Inside a robot's arm tube runs a bundle of loose cables, 10.4 mm across, that has to stay in the middle and may not slide lengthwise. We need a holder for it near each end of the tube, 600 a year. The tube's bore is 114 mm. Four M3 screws come in radially, 90° apart and 12 mm from the tube's end, and their tips stand 2.5 mm proud inside; they must not touch the cables, and they may locate the holder. Each holder carries about 0.1 kg of cable through the arm's starts and stops. The bundle will be secured with a 2.5 mm wide cable tie, put on from the tube's open end, beyond which the bore stays at 108 mm: that is the bore of a collar, which is pushed over the tube's end once the holder is in, and through which the four screws come.

The bundle needs a centre, and the screw tips need covering, so the holder is an eye on four arms that end at the screws. The arms are 7 mm wide and 8 mm thick, on a 113.7 mm circle that slips into the 114 mm bore. Each has a 3.4 mm radial hole, 5 mm deep, which swallows the 2.5 mm of screw tip; the four tips then lock the spider both ways without fasteners of its own.

The eye's bore is 13.4 mm, 1.5 mm clear on three sides, with edges rounded by 1 mm so that they don't chafe the insulation. On the fourth the bundle lies on a tongue 3 mm thick, which reaches 10 mm out of the eye towards the open end. The tie goes round tongue and bundle, and a wider head on the tongue keeps it from slipping off.

PA12, printed from powder, suits the small load. Radial holes, eye and tongue come in one piece, with no mould for 600 a year.

CAD program (CadQuery, mm):

```python
"""Upper spider."""

import cadquery as cq

UPPER_TUBE = 120
TUBE_WALL = 3
TUBE_SCREW = 3
TUBE_SCREWS = 4
LEAD_IN = 0.5
CLEAR = {2.5: 2.9, 3: 3.4, 4: 4.5, 5: 5.5, 6: 6.6, 8: 9, 10: 11}
ARM_SIGNALS = 4
BUNDLES = {"Arm": 10.4, "Signal": ARM_SIGNALS, "Wrist": 5.6, "Tool": 3}  # diameters; in the arm the power cores lie round the grey signal lead
EYE_PLAY = 1.5
EYE_WALL = 3.5
EYE_ROUND = 1
TONGUE_T = 3
TONGUE_L = 8
TONGUE_HEAD = 2
SPIDER_T, SPIDER_ARM, SPIDER_PLAY, SPIDER_HOLE_L = 8, 7, 0.3, 5


def circle_of(shape, count, start=0):
    """Copies of a shape, turned about the z axis."""
    return [shape.rotate((0, 0, 0), (0, 0, 1), start + 360 * k / count) for k in range(count)]


def eye_bore(bundle):
    return BUNDLES[bundle] + 2 * EYE_PLAY


def cable_eye(bundle, height):
    """An eye with rounded edges, and the tongue on top of it, whose head keeps the tie on."""
    d = BUNDLES[bundle]
    x = -d / 2 - TONGUE_T / 2
    up = (True, True, False)
    head = (
        cq.Workplane("XY", origin=(x, 0, height + TONGUE_L))
        .box(TONGUE_T, d + 2 * TONGUE_HEAD, TONGUE_HEAD, centered=up)
    )
    tongue = (
        cq.Workplane("XY", origin=(x, 0, 0))
        .box(TONGUE_T, d, height + TONGUE_L, centered=up)
        .union(head)
        .edges("|Y").edges(">X").edges("<Z or >Z")
        .fillet(EYE_ROUND)
    )
    ring = (
        cq.Workplane("XY")
        .circle(eye_bore(bundle) / 2 + EYE_WALL)
        .circle(eye_bore(bundle) / 2)
        .extrude(height)
        .edges("%CIRCLE").edges(cq.selectors.RadiusNthSelector(0))
        .fillet(EYE_ROUND)
    )
    return ring.union(tongue)


def make_spider(tube, bundle):
    """Holds the harness in the middle of an arm tube; the tips of the collar's screws end in its arms, at z = 0."""
    bore, eye = tube - 2 * TUBE_WALL - SPIDER_PLAY, cable_eye(bundle, SPIDER_T)
    start = 180 / TUBE_SCREWS

    arm = cq.Workplane("XY").box(bore, SPIDER_ARM, SPIDER_T, centered=(False, True, True))
    arms = cq.Workplane("XY")
    for a in circle_of(arm, TUBE_SCREWS, start):
        arms = arms.union(a) if arms.solids().size() else a

    disc = cq.Workplane("XY").cylinder(SPIDER_T, bore / 2).edges("%CIRCLE").chamfer(LEAD_IN)
    middle = cq.Workplane("XY").cylinder(2 * SPIDER_T, (eye_bore(bundle) + EYE_WALL) / 2)
    spider = arms.intersect(disc).cut(middle).union(eye.translate((0, 0, -SPIDER_T / 2)))

    screw = (
        cq.Workplane("YZ", origin=(bore / 2, 0, 0))
        .circle(CLEAR[TUBE_SCREW] / 2)
        .extrude(-SPIDER_HOLE_L)
    )
    for s in circle_of(screw, TUBE_SCREWS, start):
        spider = spider.cut(s)
    return spider


result = make_spider(UPPER_TUBE, "Arm")
```
